- Joins a pair of grippers to a robot's tool flange. Datum: flange face and centre, z outward.
- Flange: 31.5 mm recess, 6 mm deep; on a 50 mm circle a 6 mm pin hole at x = 25 and, at every further 45°, seven M6 threads, usable for 8 mm.
- A carrier plate lies at z = 60, with Ø6.6 holes at x = 2 and 28, y = ±40.
- One gripper hangs under that plate: x from −10 to −60, z from 32 to 60.
- A hose bracket, 4 mm thick, sits below this gripper, with M5 screws at x = −44 and −26, y = 42.
- A cover strip on the side y = −52 has M4 screws at x = ±27, z = 11.
- Load: 110 N m of twist about z. Every gram counts at the end of the arm.
- 200 a year.

The hanging gripper gives the block its L shape: a step 20 mm high under it, and a tower 60 mm high from x = −8 to 53 that carries the plate. Bracket and screw heads end at z = 29, 3 mm below the gripper.

Four M6 at 10 kN each hold 4 × 10 × 0.15 × 25 = 150 N m by friction against 110, and a 6 mm dowel sets the angle. All four clamp 12 mm of metal, so M6 × 20 screws enter the flange 8 mm. Two sit in counterbores in the step, two on the floor of a pocket.

That pocket, 53 × 66 mm and 48 deep, takes 0.44 kg out of the tower. It leaves 19 mm side walls for the plate's threads and 4 mm end walls.

A 4 mm boss centres the block in the flange. With faces and threads on several sides and 200 a year, it is milled from 6061 in three set-ups and anodised.

The model, in OpenSCAD:

```openscad
// Gripper block.

$fn = 96;
eps = 0.2;

function pitch(m) = lookup(m, [[4, 0.7], [5, 0.8], [6, 1]]);  // ISO 261 coarse
CLEAR_6 = 6.6;  // ISO 273 medium
LEAD_IN = 0.5;
PILOT_PLAY = 0.07;  // of the boss in the flange's recess, on the diameter
PILOT_H = 4;
DOWEL_D = 5.97;
DOWEL_L = 10;
FLANGE_PCD = 50;
FLANGE_RECESS = 31.5;
BLOCK_X = 53;
BLOCK_W = 104;
BLOCK_STEP_X = -8;
BLOCK_STEP_H = 20;
BLOCK_H = 60;
BLOCK_FLOOR = 12;
BLOCK_CORNER = 8;
BLOCK_POCKET = [53, 66];  // it saves weight, under the carrier plate
BLOCK_POCKET_R = 10;
BLOCK_POCKET_X = (BLOCK_STEP_X + BLOCK_X) / 2;
GRIPPER_BOLT_X = 28;
GRIPPER_BOLT_Y = 40;

pilot = FLANGE_RECESS - PILOT_PLAY;

module rounded_rectangle(size, r) {
    offset(r) square([size[0] - 2 * r, size[1] - 2 * r], center = true);
}

// Holes open at z = 0 and go down.
module hole(d, depth) {
    translate([0, 0, -depth]) cylinder(d = d, h = depth + eps);
}

// Blind thread for a screw that enters so far.
module tapped(m, engaged) {
    depth = engaged + 1.6 * pitch(m);
    hole(m, depth);
    hole(m - pitch(m), depth + 1.6 * pitch(m));
}

module reamed(d, depth) {
    hole(d, depth);
    hole(round((d - 0.2) * 10) / 10, depth + 0.6);
}

module body() {
    difference() {
        linear_extrude(BLOCK_H) rounded_rectangle([2 * BLOCK_X, BLOCK_W], BLOCK_CORNER);
        translate([BLOCK_STEP_X - BLOCK_X, -BLOCK_W / 2 - eps, BLOCK_STEP_H])
            cube([BLOCK_X, BLOCK_W + 2 * eps, BLOCK_H]);
        translate([BLOCK_POCKET_X, 0, BLOCK_FLOOR])
            linear_extrude(BLOCK_H) rounded_rectangle(BLOCK_POCKET, BLOCK_POCKET_R);
    }
}

module pilot_boss() {
    translate([0, 0, -PILOT_H]) {
        cylinder(d1 = pilot - 2 * LEAD_IN, d2 = pilot, h = LEAD_IN);
        translate([0, 0, LEAD_IN]) cylinder(d = pilot, h = PILOT_H - LEAD_IN + eps);
    }
}

module flange_holes() {
    for (a = [45, 135, 225, 315])
        rotate(a) translate([FLANGE_PCD / 2, 0, -eps])
            cylinder(d = CLEAR_6, h = BLOCK_FLOOR + 2 * eps);
    // counterbores on the step
    for (a = [135, 225])
        rotate(a) translate([FLANGE_PCD / 2, 0, BLOCK_STEP_H])
            hole(11, BLOCK_STEP_H - BLOCK_FLOOR);
    // dowel
    translate([FLANGE_PCD / 2, 0, 0]) rotate([180, 0, 0]) reamed(DOWEL_D, DOWEL_L / 2);
}

module gripper_screws() {
    for (x = [2, GRIPPER_BOLT_X], y = [-GRIPPER_BOLT_Y, GRIPPER_BOLT_Y])
        translate([x, y, BLOCK_H]) tapped(6, 12);
}

module seat_screws() {
    for (x = [-44, -26])
        translate([x, 42, BLOCK_STEP_H]) tapped(5, 8);
}

module side_screws() {
    // two for the side plate and a spare thread
    for (p = [[-27, BLOCK_STEP_H / 2 + 1], [27, BLOCK_STEP_H / 2 + 1], [14, 34]])
        translate([p[0], -BLOCK_W / 2, p[1]]) rotate([90, 0, 0]) tapped(4, 7);
}

difference() {
    union() {
        body();
        pilot_boss();
    }
    flange_holes();
    gripper_screws();
    seat_screws();
    side_screws();
}
```
